Two crane lines, closing and opening, must each feed six cylinders from inside a grapple's hub.

Datum: underside of a 20 mm steel plate, on the centre line; a 24 mm hole marks the centre.
- The part hangs below the plate and enters from below through a 230 mm hatch. It is heavy to hold overhead.
- Six hose pairs leave every 60° from 0°, level, 20 mm either side of the radial line: closing clockwise from above, opening anticlockwise. They pass windows 82 mm high, centred 72 mm down. Ports G3/8, spot faces 28 mm.
- Supply: G3/4, spot faces 42 mm. Closing at heading 80°, opening at −20°. The hoses rise 227.5 mm from the centre; adapter and elbow take 140.5 mm.
- Up to 315 bar. 100 l/min in, 145 back.
- It must not fit the wrong way round.
- 40 a year.

Hoses and tees would fill the hub with joints. One C45 block, Ø180 × 120, does it with drillings alone and passes the hatch.

Each line has its own level, 29 and 67 mm above the block's underside. Because the ports stand 20 mm off the radial lines, each Ø12 way ends in the next, and six of them close into a ring. The Ø16 supply way crosses that ring twice. Every drilling starts at a port, so there are no plugs to leak.

The diameter suits the spot faces: supply faces lie 87 mm from the centre, as the elbows need, and branch faces at 83 mm, where the offset 28 mm circle is fully cut.

Three M12 screws pass through at 120°, 240° and 300°. The uneven spacing allows one position only and keeps clear of the supply ways. Between a screw hole and the nearest branch way stand 7 mm of steel. Taken as a thick tube of 6 mm inner and 13 mm outer radius, it bears 31.5 × (13² + 6²) / (13² − 6²) = 49 MPa at the way's wall; C45 this thick yields at about 275 MPa. A pilot centres the block, and a tapped M12 hole in it takes a rod that draws the block up.

The part in CadQuery (millimetres):

```python
"""Distributor. The origin is the centre of its underside, 120 mm below the plate's underside; z points up."""

import math
import cadquery as cq

TINES = 6
PITCH = 360 / TINES
LEAD = 1  # chamfer of the block's edges and of the pilot
M12 = 12
M12_CORE = 10.2
DRILL_POINT = 140
HOSE_Z = 20  # each branch hose lies with both its ports in one plane, so far beside the tine's middle, and the barrel's swing doesn't twist it
BLOCK_D = 180
BLOCK_T = 120
PILOT_D = 23.8
PILOT_L = 6
FEED_SPOT_R, BRANCH_SPOT_R = 87, 83  # the ports' faces, along their axes
SHUT_LEVEL, OPEN_LEVEL = 29, 67  # piston sides; rod sides
FEED_TURN = 20  # degrees by which a supply port stands off a tine, away from that tine's port in the same star
BLOCK_BOLTS_AT = (2, 4, 5)  # in pitches from the first tine; the screws fit one way only
RING_WAY = 12
BLOCK_PCD, BLOCK_BOLT_HOLE, BLOCK_BOLT_SINK, BLOCK_BOLT_DEEP = 100, 14, 20, 18
DRAW_THREAD_L, DRAW_DRILL_L = 24, 29  # M12 in the pilot, for a rod that draws the block up into place
G38 = dict(d=16.66, core=15.25, tap=17, drill=20, spot=28)
G34 = dict(d=26.44, core=24.5, tap=22, drill=26, spot=42, way=16)


def heading(degrees):
    return cq.Vector(math.cos(math.radians(degrees)), math.sin(math.radians(degrees)), 0)


def point_depth(diameter):
    return diameter / 2 / math.tan(math.radians(DRILL_POINT / 2))


PORT_ANGLES = [k * PITCH for k in range(TINES)]
STARS = [(SHUT_LEVEL, -HOSE_Z), (OPEN_LEVEL, HOSE_Z)]
BRANCH_PORTS = [(at, level, aside) for at in PORT_ANGLES for level, aside in STARS]
FEED_PORTS = [(PITCH + FEED_TURN, SHUT_LEVEL, 0), (-FEED_TURN, OPEN_LEVEL, 0)]
RING_PAST = HOSE_Z * math.tan(math.radians(PITCH / 2))
BLOCK_BOLT_PLACES = [heading(k * PITCH) * (BLOCK_PCD / 2) for k in BLOCK_BOLTS_AT]


def turned(outline):
    """Revolves an outline of (radius, z) about z."""
    return cq.Workplane("XZ").polyline(outline).close().revolve(360, (0, 0, 0), (0, 1, 0))


def stepped(steps):
    """The outline of a hole along +z from its (diameter, to depth) steps."""
    outline, start = [(0, 0)], 0
    for d, end in steps:
        outline += [(d / 2, start), (d / 2, end)]
        start = end
    return outline + [(0, start)]


def blind_tapped(thread_l, drill_l):
    """M12 along +z."""
    return turned(stepped([(M12, thread_l), (M12_CORE, drill_l)])[:-1] + [(0, drill_l + point_depth(M12_CORE))])


def port_place(at, level, aside, radius):
    """On the distributor, z pointing into the port and y down; aside is anticlockwise from above."""
    origin = heading(at) * radius + heading(at + 90) * aside + cq.Vector(0, 0, level)
    return cq.Location(cq.Plane(origin=origin, xDir=heading(at + 90), normal=heading(at) * -1))


def port_drilling(port, spot_r, way, past):
    """Along +z from the block's rim: spot face, thread, tapping hole, and an oil way that ends so far past the axis."""
    big = BLOCK_D / 2
    outline = stepped([(port["spot"], big - spot_r), (port["d"], big - spot_r + port["tap"]), (port["core"], big - spot_r + port["drill"]), (way, big + past)])
    return turned(outline[:-1] + [(0, big + past + point_depth(way))])


FEED_DRILLING, BRANCH_DRILLING = (G34, FEED_SPOT_R, G34["way"], HOSE_Z), (G38, BRANCH_SPOT_R, RING_WAY, RING_PAST)

big, pilot, top = BLOCK_D / 2, PILOT_D / 2, BLOCK_T + PILOT_L
feed, branch = port_drilling(*FEED_DRILLING), port_drilling(*BRANCH_DRILLING)
draw_hole = blind_tapped(DRAW_THREAD_L, DRAW_DRILL_L)

block = turned([(0, 0), (big - LEAD, 0), (big, LEAD), (big, BLOCK_T - LEAD), (big - LEAD, BLOCK_T), (pilot, BLOCK_T), (pilot, top - LEAD), (pilot - LEAD, top), (0, top)])
for drilling, ports in ((feed, FEED_PORTS), (branch, BRANCH_PORTS)):
    for port in ports:
        block = block.cut(drilling.val().moved(port_place(*port, big)))

bolts = cq.Workplane("XY").pushPoints(BLOCK_BOLT_PLACES)
block = block.cut(bolts.circle(BLOCK_BOLT_HOLE / 2).extrude(BLOCK_T))
block = block.cut(bolts.circle(BLOCK_BOLT_SINK / 2).extrude(BLOCK_BOLT_DEEP))
block = block.cut(draw_hole.rotate((0, 0, 0), (1, 0, 0), 180).translate((0, 0, top)))

result = block
```
